Needed: the hollow shaft on which the wrist of an endoscope holder rolls. Zero is the housing's mouth; "in" is into the housing.

- Bearings: bore 17 mm at 2 to 7 in, bore 12 mm at 19 to 24 in. A wiper lip runs on a 19.8 mm land at the mouth.
- Behind the rear bearing come a 1 mm shim and a 12 mm retaining ring.
- Brake hub at 26.5 to 45.5 in: bore 12.1 mm with two flats, 10.7 mm apart, drawn tight by a set screw. 7 Nm.
- Outside, the knuckle has a 24 mm bore, 20 mm deep, from 1 mm out. It is bonded and cross-pinned with a 4 mm pin 12 mm out, which enters from one side and ends 8 mm from the axis.
- Stops at ±120°: 3 mm pins in the housing, 9.7 and 14.3 in, reach to 9.5 mm from the axis. At zero roll, the middle of the long arc between them lies a quarter turn clockwise from the knuckle's pin, seen from outside.
- Cables of 3 and 2 mm pass through and must be gripped at the outer end by an 8 mm grommet, 6 mm long.
- Bending from weight: 5 Nm. 60 a year.

Two cables side by side take 5 mm, so the bore is 7 mm, widened to 8 mm over the last 6.5 mm for the grommet. Around that, the rear bearing allows only 12 mm outside, and the hub's flats cut this to 10.5 mm. Even counted as a plain 10.5 mm tube, the section sees 7,000 x 5.25 / 958 = 38 MPa of shear under full brake torque, so I choose 7075 for the margin.

The diameters step up from the brake end: 12, 14.8, 17, 19.8 and 24 mm. Bearings, shim and ring all go on from that side, and one set-up on a centre turns every seat.

Two 3 mm stop pins fit in reamed holes at the housing pins' levels, so each stop is shared by a pair. The spigot fills the knuckle's bore and has a 4 mm hole for the cross pin. The bearings stand 17 mm apart, and 5 Nm of weight loads each with about 300 N.

The model, in FreeCAD:

```python
"""Roll shaft. Z is zero at the housing's mouth and points out of the housing, so depths "in" are negative."""

import FreeCAD as App
import Part
from FreeCAD import Vector

ROLL_BRAKE_PACK = 13
MAGNET_BORE = 8
BOSS_L = 6
BOSS_START = 2.5
SHIM_T = 1
CARTRIDGE_L = 24
STOP_LEVELS = (-9.7, -14.3)
SPIGOT_D = 24
SPIGOT_L = 21
SPIGOT_PIN = 12
WRIST_BORE = 7
WRIST_FLATS = 10.5
WIPER_LAND = 19.8
GRIP_L = 6
LEAD_IN = 0.4
PIN_PRESS = 0.02


def steps(start, *rest):
    """A stepped profile as (diameter, z) points, from (diameter, where it ends) pairs."""
    ends = [start, *(z for _, z in rest)]
    return [(d, z) for (d, _), a, b in zip(rest, ends, ends[1:]) for z in (a, b)]


def half_section(outside, inside, lead=LEAD_IN):
    """The section that is revolved about Z, with a lead-in on each square outside edge whose two sides are at least 1.4 long. Both profiles rise in z."""
    corners, points = [Vector(0, -d / 2, z) for d, z in outside + inside[::-1]], []
    for before, here, after in zip(corners[-1:] + corners[:-1], corners, corners[1:] + corners[:1]):
        a, b = here - before, after - here
        if min(a.Length, b.Length) >= 1.4 and -a.cross(b).x > 0.99 * a.Length * b.Length:
            points += [here - a * (lead / a.Length), here + b * (lead / b.Length)]
        else:
            points.append(here)
    return Part.Face(Part.makePolygon(points + points[:1]))


WRIST_GROOVE, PACK_START = -CARTRIDGE_L - SHIM_T, BOSS_START + BOSS_L


def shaft_tail(end, groove, bearing):
    """The shaft's inner end: brake seat, ring groove and rear bearing."""
    return end, (12, groove - 1.1), (11.5, groove), (12, bearing), (14.8, bearing + 4)


def flatted_shaft(section, flats_end, *holes):
    shaft = section.revolve(Vector(0, 0, 0), Vector(0, 0, 1), 360)
    flats = [
        Part.makeBox(20, 10 - WRIST_FLATS / 2, 30, Vector(-10, y, flats_end - 30))
        for y in (-10, WRIST_FLATS / 2)
    ]
    for flat in flats:
        shaft = shaft.cut(flat)
    shaft = shaft.removeSplitter()
    for hole in holes:
        shaft = shaft.cut(hole)
    return shaft


# The through holes run 0.5 past their depth, into the bore
WRIST_SHAFT_HOLES = [
    Part.makeCylinder((3 - PIN_PRESS) / 2, 5.5 + 0.5, Vector(0, 8.5, z), Vector(0, -1, 0))
    for z in STOP_LEVELS
]
WRIST_SHAFT_HOLES.append(
    Part.makeCylinder(4 / 2, 9 + 0.5, Vector(-SPIGOT_D / 2, 0, SPIGOT_PIN), Vector(1, 0, 0))
)
GRIP_SEAT = Part.makeCylinder(MAGNET_BORE / 2, GRIP_L + 0.5, Vector(0, 0, SPIGOT_L), Vector(0, 0, -1))


def wrist_shaft_section(brake_pack):
    end = 0.5 - CARTRIDGE_L - PACK_START - brake_pack
    outside = steps(
        *shaft_tail(end, WRIST_GROOVE, 5 - CARTRIDGE_L),
        (17, -2),
        (WIPER_LAND, 0.5),
        (SPIGOT_D - 0.04, SPIGOT_L),
    )
    return half_section(outside, steps(end, (WRIST_BORE, SPIGOT_L)))


result = flatted_shaft(wrist_shaft_section(ROLL_BRAKE_PACK), WRIST_GROOVE, *WRIST_SHAFT_HOLES, GRIP_SEAT)
Part.show(result)
```
